To trip an 8 A circuit breaker on short circuit, this winding lifts a steel plunger across a 3.2 mm air gap with 9.3 mm² of pole, against a 0.6 N spring: not at 80 A, but surely at 160 A. It surrounds an upright plastic tube of 6.4 mm, and from that axis at the lower yoke arm's upper face, the upper arm is 15.8 mm above, the yoke's web 5.2 mm in front, the ends of both arms 4.5 mm behind, and two centred copper strips, 7.4 mm wide, have their front faces 6.7 mm behind, one from 4.5 mm below to 0.7 mm above, the other from 3.7 to 18.8 mm above. It carries 8 A continuously at up to 55 °C and an estimated 35,000 A²s in a 10 kA fault, still to be tested; 200,000 are needed a year.

Lifting 0.6 N takes √(2μ₀ × 0.6 / 9.3e-6) = 0.403 T, or 0.403 × 0.0032 / μ₀ = about 1,025 ampere-turns if the iron is ignored. With 9.6 turns the plunger starts near 107 A, between the two limits.

These turns, in 1.3 mm enamelled copper at 1.45 mm pitch, stand 15.2 mm high. One more would not fit under the upper arm. The inside is 6.7 mm, which leaves 0.15 mm around the tube.

The wire is thick for the sake of the fault: 35,000 / 1.33² × 0.005 = about 100 K of rise at the resistance of cold copper. This climbs with the heat, so from 55 °C the rise is (234.5 + 55) × (e^(35,000 / 1.33² / 226²) − 1) = about 137 K, to some 190 °C. At 8 A its 3.4 milliohms lose 0.22 W.

Both leads run straight off the winding to the rear, toed in by 20°. Led out parallel, they would lie 4 mm from the middle, beyond the strips' edges at 3.7 mm. One tail turns down and one up, each with 3 mm of stripped, straight wire to braze. The upper one ends at 19.4 mm, past the flat of its strip, so 2.4 mm of it lie on the copper. Winding and leads are bent in one run, and the coil supports itself.

The model, in build123d:

```python
"""Coil."""

from math import cos, radians, sin
from build123d import *

THICK = 1.21
CHUTE_FRONT = -28.3
COIL_AT, COIL_R, COIL_WIRE, COIL_PITCH, COIL_TURNS, LEAD_TOE = Vector(-35.6, -18.8), 4, 1.3, 1.45, 9.5, 20
LEAD_BEND, LEAD_TAIL = 1.6, 3
LEAD_L = (CHUTE_FRONT - (THICK + COIL_WIRE) / 2 - COIL_AT.X - COIL_R * sin(radians(LEAD_TOE))) / cos(radians(LEAD_TOE))


def turned(point, angle):
    return Vector(point).rotate(Axis.Z, angle)


def polar(radius, angle):
    return turned((radius, 0), angle)


def coil_path():
    """About Z; the origin is level with the middle of the wire where the winding starts, 0.9 above the lower yoke arm. Both leads run to the rear (+Y), toed in; their stripped tails turn away from the winding to lie on their strips."""
    with BuildLine() as path:
        turns = Helix(COIL_PITCH, COIL_PITCH * (COIL_TURNS + LEAD_TOE / 180), COIL_R, mode=Mode.PRIVATE).rotate(Axis.Z, 180 - LEAD_TOE)
        add(turns)
        for end, up in ((turns @ 0, -1), (turns @ 1, 1)):
            knee = end + polar(LEAD_L, 90 + up * LEAD_TOE)
            FilletPolyline(end, knee, knee + (0, 0, up * (LEAD_BEND + LEAD_TAIL)), radius=LEAD_BEND)
    return path.wire()


path = coil_path()
diameter = COIL_WIRE

with BuildPart() as part:
    with BuildSketch(Plane(path @ 0, z_dir=path % 0)):
        Circle(diameter / 2)
    sweep(path=path, is_frenet=True)

result = part.part
```
